Along a robot's link arm runs a suction hose, 60 mm across. Two of these pieces hold its clamps where the arm has no pad to tap; at the stud its wall lies only 6 to 9 mm behind them.
- Datum: the arm's centreline, x across it.
- Each sits on a flat cast pad from x −68 to 14, 38 mm high, with M8 threads at x −52 and −26.
- The clamp has an M10 stud, 10 mm long, which must stand at x 26. The hose's axis lies 86 mm above the stud's seat.
- The moving hose pulls with up to 300 N in any direction.
- Dust and hose water.
- 1000 a year.

The stud stands 12 mm beyond the pad's end, so the part is a short cantilever: a flat bar from x −68 to 44, as high as the pad. It leaves 18 mm of metal beyond the stud's centre.

Its thickness comes from the stud. Ten millimetres gives the M10 a full diameter of thread, and the stud does not come out behind. A hose pull of 300 N, 86 mm above the seat and so 91 mm above the middle of the bar's thickness, makes 27 N m. Through the tapped hole 28 mm of width remains, which gives 27,300 / 467 = 58 N/mm², low for S235.

I cut the outline by laser, with 4 mm corners, then drill two 9 mm holes and tap the third. Zinc plating keeps the thread usable in the wet. Both screws lie on one side of the clamp, so the pad can stay short.

The part in OpenSCAD (millimetres):

```openscad
// Hose plate.

$fn = 96;

CLEARANCE = 9;  // for M8
THREAD = 10;    // M10, at its full diameter
PAD_SCREWS = [-52, -26];
PAD_CLAMP = 26;
HOSE_PLATE = [-68, 44, 38, 10];  // x from, x to, width, thickness
CORNER = 4;
eps = 0.5;

module rectangle(u0, u1, v0, v1, radius) {
    offset(r = radius)
        offset(delta = -radius)
            translate([u0, v0])
                square([u1 - u0, v1 - v0]);
}

module through_hole(x, d) {
    translate([x, 0, -eps])
        cylinder(d = d, h = HOSE_PLATE[3] + 2 * eps);
}

difference() {
    linear_extrude(height = HOSE_PLATE[3])
        rectangle(HOSE_PLATE[0], HOSE_PLATE[1], -HOSE_PLATE[2] / 2, HOSE_PLATE[2] / 2, CORNER);

    for (x = PAD_SCREWS)
        through_hole(x, CLEARANCE);

    through_hole(PAD_CLAMP, THREAD);
}
```
